A practice doorknob stands out from the handle of a hand trainer. This part carries it and lets it turn.

- Datum: centre of the face on the handle's aluminium spine, Z outward, X up. The spine is 18 mm thick, across Y, with M4 threads at X ±20.
- The handle's skin, made in two halves, leaves a 25.4 mm opening round Z.
- The knob's 10 mm shaft runs along Z in two flanged plastic bushes, 12 mm outside and 7 mm long, with flanges of 18 × 1 mm.
- The knob's hollow, 32.4 mm across, begins at Z 28. Its web is at Z 40.
- A torsion spring of 1 mm wire, 6.4 mm mean radius, lies round the shaft from Z 32 to 40. Its crossed legs must grip a fixed point on the X side.
- A finger on the knob, 53° wide and 12.5 to 15.4 mm from the axis, must stop 90° either way from X.
- Patients may push 100 N across the knob, 46 mm from the datum.
- Wiped clean daily. 60 a year.

Flange, bearing tube, spring post and stops make an awkward shape to machine but an easy one to print, so it is one piece of powder-printed PA12, painted.

The tube is 25 mm thick and 32 mm long, with a bush at each end, as far apart as the length allows. The bush seats are reamed in line after printing, because the printed bore is too rough for a press fit. The model has the bore at 11.5 mm for printing, because a bore printed at the finished 12 mm would leave the reamer nothing to cut.

At the outer end, a 31.4 mm rim fills the knob's mouth with 0.5 mm to spare. On it stand a post between 9.5 and 12 mm radius, which the spring's legs straddle, and a curved wall whose two noses meet the finger at 90°.

The push gives 4.6 N·m at the flange. The flange is wider than the spine, so it pries over the spine's edge, 9 mm from the screws. Each M4 screw then holds 256 N, and the 4 mm flange is bent to about 28 MPa, still below PA12's strength of some 48 MPa.

The model, in FreeCAD:

```python
"""Knob neck. Z runs from the spine to the doorknob, X up."""

import math
import FreeCAD as App
import Part
from FreeCAD import Vector

INPUT_LIMIT = 90
CLEARANCE = {2.5: 2.7, 3: 3.4, 4: 4.5, 5: 5.5, 6: 6.6, 8: 9}
PRINT_PLAY = 0.3
TUBE_D = 25
KNOB_X = 50
SPINE_X = 18
FLANGE_T = 4
FLANGE_SCREW_Z = 20
INPUT_SEAT = 12  # reamed after printing
REAM_STOCK = 0.5  # off the diameter of a printed bore, for the reamer to cut
BUSH_FLANGE = 18
SEAT_D = 31.4
CENTRING_H, CENTRING_POST_R, CENTRING_FINGER_R = 8, (9.5, 12), (12.5, 15.4)
CENTRING_WIRE = 1
CENTRING_R = 6.4
CENTRING_ANGLE = 30
POST_HALF, FINGER_HALF = (math.degrees(math.acos((CENTRING_R + CENTRING_WIRE / 2) / r[0])) - CENTRING_ANGLE for r in (CENTRING_POST_R, CENTRING_FINGER_R))


def disc(d, z0, z1, x=0):
    return Part.makeCylinder(d / 2, z1 - z0, Vector(x, 0, z0))


def across(width):
    return -width / 2, width / 2


def sector(r0, r1, start, end, z0, z1):
    def point(r, angle):
        a = math.radians(angle)
        return Vector(r * math.cos(a), r * math.sin(a), z0)

    centre, up = Vector(0, 0, z0), Vector(0, 0, 1)
    wire = Part.Wire([
        Part.makeCircle(r0, centre, up, start, end),
        Part.makeLine(point(r0, end), point(r1, end)),
        Part.makeCircle(r1, centre, up, start, end),
        Part.makeLine(point(r1, start), point(r0, start)),
    ])
    return Part.Face(wire).extrude(Vector(0, 0, z1 - z0))


def spine_flange():
    r = (TUBE_D + 1) / 2
    end = FLANGE_SCREW_Z + 5
    c = end - r
    wire = Part.Wire([
        Part.makeLine(Vector(-c, -r, 0), Vector(c, -r, 0)),
        Part.Arc(Vector(c, -r, 0), Vector(end, 0, 0), Vector(c, r, 0)).toShape(),
        Part.makeLine(Vector(c, r, 0), Vector(-c, r, 0)),
        Part.Arc(Vector(-c, r, 0), Vector(-end, 0, 0), Vector(-c, -r, 0)).toShape(),
    ])
    return Part.Face(wire).extrude(Vector(0, 0, FLANGE_T))


def centring_seat(z):
    """The post that the centring spring's legs straddle, and the wall whose two noses stop the finger."""
    stop = INPUT_LIMIT + FINGER_HALF
    z0, z1 = z - 0.5, z + CENTRING_H - 0.5
    post = sector(*CENTRING_POST_R, -POST_HALF, POST_HALF, z0, z1)
    r0, r1 = CENTRING_FINGER_R
    wall = sector(r0, r1, stop, 360 - stop, z0, z1)
    # clear the wall's ends below and above the noses
    for start, end in ((stop - 5, stop + 10), (350 - stop, 365 - stop)):
        for low, high in ((z0 - 1, z + 1.8), (z + CENTRING_H - 1.8, z1 + 1)):
            wall = wall.cut(sector(r0 - 1, r1 + 1, start, end, low, high))
    return [post, wall]


def bush_seat(z0, z1):
    """A bore for two flanged bushes 10 x 12, their flanges flush with both ends."""
    bore = [disc(INPUT_SEAT - REAM_STOCK, z0, z1)]
    for z in (z0, z1 - 1):
        bore.append(disc(BUSH_FLANGE + PRINT_PLAY, z, z + 1))
    return bore


NECK_L = KNOB_X - SPINE_X

neck = spine_flange().fuse(disc(TUBE_D, 0, NECK_L)).removeSplitter()
neck = neck.fuse(disc(SEAT_D, NECK_L - 3, NECK_L)).removeSplitter()
neck = neck.multiFuse(centring_seat(NECK_L)).removeSplitter()
for tool in bush_seat(0, NECK_L):
    neck = neck.cut(tool)
for x in across(2 * FLANGE_SCREW_Z):
    neck = neck.cut(disc(CLEARANCE[4], 0, FLANGE_T + 1, x))

result = neck
Part.show(result)
```
